This is the first gear of the drive in a toy robot's foot, on the motor shaft. We need 200,000 a year.

Distances run from the motor's mounting face. The motor's own bearing hub sticks out to 1.6 mm; the knurled shaft, 2.0 mm in diameter, runs on to 9 mm. The gear that you drive is acetal with 32 teeth of module 0.5 and a pressure angle of 20°. It lies from 3.0 to 4.6 mm, and its axis is 10.5 mm from the shaft. Its profile is shifted by -0.35 module. The stage must reduce 3.2 to 1.

The shaft turns at 13,000 rpm; allow 2 mN·m at stall. The part goes on after the motor is in its housing, and mustn't slip or need glue.

A reduction of 3.2 from 32 teeth means 10 teeth, and module 0.5 then gives the 10.5 mm centre distance. So few teeth are undercut at the root. Shifting the profile out by 0.35 module lessens that, and matches the mating gear's opposite shift. The tip diameter is 6.25 mm and the root 4.1 mm.

At stall a tooth carries only 2 mN·m / 2.5 mm = 0.8 N, so moulded acetal is enough, and with grease it runs quietly against its like.

The length comes from the grip on the shaft and from tolerance: 3.2 mm, twice the mating gear's width, so it overlaps that gear by 0.8 mm at both ends and still stays 0.6 mm clear of the motor's hub. The bore is 1.92 mm, 0.08 mm tight on the knurl. Its mouth opens to 2.52 mm, to start the shaft straight. Between bore and root remain 1.1 mm of wall.

CAD program (OpenSCAD, mm):

```openscad
// Pinion.
// Pressed on to the motor's knurl once the motor sits in its cup, with the shaft's far end backed up.
// z = 0 is the end toward the motor, 2.2 mm from its mounting face.

$fn = 96;

MODULE = 0.5;
PINION = 10;
SHIFT = 0.35;
GEAR_WIDE = 1.6;

pressure = 20;
addendum = 0.9;
thinned = 0.03;
pitch = MODULE * PINION / 2;
base = pitch * cos(pressure);
root = pitch + (SHIFT - 1.25) * MODULE;
tip = pitch + (SHIFT + addendum) * MODULE;
start = max(base, root);
flank_steps = 12;

function polar(radius, degrees) = radius * [cos(degrees), sin(degrees)];

function roll(a) = tan(a) - a * PI / 180;
function involute(r) = roll(acos(min(base / r, 1)));

// Half the angle that a tooth takes up at radius r.
function wide(r) =
    ((MODULE * (PI / 2 + 2 * SHIFT * tan(pressure)) - thinned) / (2 * pitch)
        + involute(pitch) - involute(r)) * 180 / PI;

function centre(a, b, c) =
    let (u = b - a, v = c - a)
    a + [v.y * (u * u) - u.y * (v * v), u.x * (v * v) - v.x * (u * u)] / (2 * cross(u, v));

// The arc from a through b to c.
function arc(a, b, c) =
    let (
        m = centre(a, b, c),
        r = norm(a - m),
        from = atan2(a.y - m.y, a.x - m.x),
        to = atan2(c.y - m.y, c.x - m.x)
    )
    [for (i = [0 : flank_steps]) m + polar(r, from + (to - from) * i / flank_steps)];

// One side of the tooth on the x axis, from root to tip.
function flank() =
    let (p = [for (r = [start, (start + tip) / 2, tip]) polar(r, wide(r))])
    concat(root < start ? [polar(root, wide(root))] : [], arc(p[0], p[1], p[2]));

// An involute spur gear with a tooth on its x axis.
module teeth(height) {
    side = flank();
    tooth = concat(
        [for (p = side) [p.x, -p.y]],
        [for (i = [len(side) - 1 : -1 : 0]) side[i]]
    );
    linear_extrude(height)
        polygon([
            for (k = [0 : PINION - 1], p = tooth)
                polar(norm(p), atan2(p.y, p.x) + k * 360 / PINION)
        ]);
}

difference() {
    teeth(2 * GEAR_WIDE);
    rotate_extrude()
        polygon([[0, -1], [1.26, -1], [1.26, 0], [0.96, 0.3], [0.96, 5], [0, 5]]);
}
```
